Fingers need something to hold on a metronome's winding key. The shank is steel, 3.5 mm in diameter, and its last 5 mm are knurled for this grip. Take the grip's inner end as datum, outward positive.

In use the datum lies 4.2 mm outside the case's raised winding rim, so nothing may reach back past it. When the key is stowed, the grip's inner end rests on the back of the case, which is 28 mm wide. There it must stay within that width and within 15 mm outward, so that it doesn't stand out behind the case's foot.

Winding takes about 5 N mm, some thirty turns at a time, by adults and children. Edges must be kind to fingers and to a pocket. The grip must never turn or pull off the shank. We need 60,000 a year.

The torque is tiny, so comfort sets the size. A flat wing 15 mm wide and 7 high needs under half a newton from each finger, and stowed it stays well inside both limits. It is 1.8 mm thick at the base, with its outer corners rounded to 4 mm.

A boss 6.3 mm across runs through the middle for the shank. Its bore is 3.4 mm for a press on the 3.5 mm knurl and 5 mm deep, so 2 mm of metal closes the outer end and the shank's cut end never shows. About 1.45 mm of wall stands round the press at the mouth.

Zinc die casting gives wing, boss and blind bore in one shot, with the bore on a core pin and 1.5° of draft on the outside. Tumbling takes off the casting's sharp edges, and nickel plating gives a surface that stands handling.

CAD program (CadQuery, mm):

```python
"""Key wing. The grip of the key."""

import cadquery as cq

KEY_D = 3.5
KEY_L = 12.5
WING_Z = 7.5
WING_W = 15
WING_H = 7
WING_T = 1.8


wing = cq.Workplane("XY").slot2D(WING_W, WING_T).extrude(WING_H, taper=1.5)

outline = (
    cq.Workplane("XY")
    .box(WING_W + 0.2, 2 * WING_T, WING_H, centered=(True, True, False))
    .edges("|Y and >Z")
    .fillet(4)
)
wing = wing.intersect(outline)

peg = cq.Workplane("XY").circle((KEY_D + 2.8) / 2).extrude(WING_H, taper=1.5)
hole = cq.Workplane("XY").circle((KEY_D - 0.1) / 2).extrude(KEY_L - WING_Z)
wing = wing.union(peg).cut(hole)

result = wing
```
